- At the rear of a telescopic boom, this part carries a spring cable reel, covers the boom's open end and stops the sliding carriage inside.
- Datum: boom axis at the rear face of its end flange; x forward, y left, z up.
- Flange: M5 threads at y = 0, z = ±29. Its opening is a 36.5 mm bore with a 14 mm slot that runs to the right. A gear motor covers everything right of y = -40.
- Reel: 116 mm across, 36 mm deep, 0.52 kg, axis along y. Its foot has two M5 threads 36 mm apart. Its cable leaves 18.5 mm from the foot.
- That cable, 6 mm thick, enters the boom at y = 7.5, z = 0 and must not rub.
- Load: the carriage can press rearward on the part with 900 N.
- Outdoors. 30 a year.

Three jobs fit one folded angle: one leg lies on the flange as cover and stop, the other runs rearward beside the boom's axis and holds the reel.

The stop sets the material. If the carriage's 900 N acted midway between the screws, 58 mm apart, it would bend the plate with 13 N m. Across the 16 mm cable hole 52 mm of width is left, so 3.04 mm sheet sees about 161 MPa. S235 takes that with a margin that 5052 aluminium, at 195, would not give. It is laser-cut, folded once and painted, since bare S235 would rust outdoors.

The cover leg ends at y = -39.5, 0.5 mm from the gear motor. The hole leaves 5 mm round the cable.

The reel's foot lies at y = 26, so its cable runs off in line with the hole. Its axis is 67.7 mm back, which keeps the rim 6.6 mm from the cover leg and clear of the bend.

The model, in OpenSCAD:

```openscad
// Reel bracket.
// The origin lies on the boom's axis, at the back of the tail flange,
// whose opening it shuts as far as the gear motor.

$fn = 96;

T_SHEET = 3.04;
T_WEB = 6.35;
BEND_R = 4;
CLEAR_5 = 5.5;
JACK_Y = 68;
BOOM_U = [-152, 672];
WAY_Y = 7.5;
CARRIAGE_U = BOOM_U[0] - T_WEB;
GEARBOX_W = 56;
REEL_U = -226;
REEL_W = 36;
REEL_BRACKET_SCREWS = [[0, -29], [0, 29]];
REEL_SCREWS = [[0, -18], [0, 18]];
SIDE = [90, 0, 0];
FRONT = [90, 0, 90];

width = 74;
heel = REEL_W / 2 + T_SHEET + 8;

// The section of a bent L, with its heel at 0 and legs a and b long,
// towards -x and -y.
module angle_section(a, b, t, r) {
    c = -(r + t);
    steps = $fn / 4;
    polygon(concat(
        [for (i = [0 : steps]) let (w = 90 * i / steps)
            [c + (r + t) * cos(w), c + (r + t) * sin(w)]],
        [[-a, 0], [-a, -t]],
        [for (i = [0 : steps]) let (w = 90 - 90 * i / steps)
            [c + r * cos(w), c + r * sin(w)]],
        [[-t, -b], [0, -b]]
    ));
}

// Holes square to a plane, through all.
module drill(d, places, plane) {
    rotate(plane)
        for (place = places)
            translate(place)
                cylinder(d = d, h = 200, center = true);
}

module reel_bracket() {
    difference() {
        translate([0, heel, -width / 2])
            linear_extrude(height = width)
                angle_section(CARRIAGE_U - REEL_U + 14,
                              JACK_Y + heel - GEARBOX_W / 2 - 0.5,
                              T_SHEET, BEND_R);
        drill(CLEAR_5, REEL_BRACKET_SCREWS, FRONT);
        drill(16, [[WAY_Y, 0]], FRONT);  // the wrist's cable runs through without touching
        drill(CLEAR_5, [for (p = REEL_SCREWS) [REEL_U - CARRIAGE_U + p[0], p[1]]], SIDE);
    }
}

reel_bracket();
```
